A pool-cleaning robot is dragged over pool edges and steps. Small rollers under its body keep the plastic off the stone.

- Each roller turns in a window 23 mm long and 10.8 mm wide in a floor plate.
- Beside the window are two open seats, 4.1 mm wide with rounded bottoms. They reach from 5.4 to 9.5 mm either side of the roller's middle. A flat face closes them from above.
- The axis lies up to 6.6 mm inside the plate's outer face; the roller must stand at least 3.5 mm proud of it.
- A ceiling lies 12 mm above the axis.
- Load: half the full robot's weight, 40 N, at walking pace.
- Chlorinated water and grit; no lubrication.
- 180,000 a year.

At 180,000 a year, a roller with its own axle saves a pin and an assembly step. I mould both in one piece from acetal, which slides wet without grease.

The tread is crowned, about 21.8 mm across and 10 mm wide, so it stands at least 4 mm proud and clears the window. The mould parts at the crown. One side is hollow, leaving a 2 mm web and a thin rim instead of a thick lump that would sink.

The pins taper slightly from 3.95 mm for release and span 17 mm. That leaves 2 mm in the seats, so a gate mark on a pin's end can't rub; the window's sides guide the roller instead.

The longer pin is the weak place. Half the load acts about 10 mm from the web: 20 × 10 / 6 mm³ = 33 MPa, around half of acetal's yield stress. Chamfers of 0.4 mm lead the pins in.

The model, in CadQuery:

```python
"""Roller."""

import math
import cadquery as cq

RIB_DRAFT = 0.6
ROLLER_D, ROLLER_W, ROLLER_PIN_D, ROLLER_PIN_L = 22, 10, 3.8, 17


def tan(angle):
    return math.tan(math.radians(angle))


def peg(z0, z1, d, draft=RIB_DRAFT):
    """A cone on the z axis that has the diameter d at its start and narrows by the draft."""
    length = abs(z1 - z0)
    way = cq.Vector(0, 0, math.copysign(1, z1 - z0))
    return cq.Workplane(obj=cq.Solid.makeCone(d / 2, d / 2 - length * tan(draft), length, cq.Vector(0, 0, z0), way))


rim, half = ROLLER_D / 2, ROLLER_W / 2
profile = (
    cq.Sketch()
    .polygon([(0, -half), (rim - 1.4, -half), (rim + 0.3, 0), (rim - 1.4, half), (0, half), (0, -half)])
    .vertices(">X")
    .fillet(7)
    .reset()
    .vertices(cq.selectors.NearestToPointSelector((rim - 1.4, half, 0)))
    .fillet(1.5)
    .reset()
)

roller = (
    cq.Workplane("XZ")
    .placeSketch(profile)
    .revolve(360, (0, 0, 0), (0, 1, 0))
    .cut(peg(half - 2, -half - 1, 2 * rim - 5.6, -3))
)
for s in (-1, 1):
    roller = roller.union(peg(half - 1.5, s * ROLLER_PIN_L / 2, ROLLER_PIN_D + 0.15))

result = roller.edges("<Z or >Z").chamfer(0.4)
```
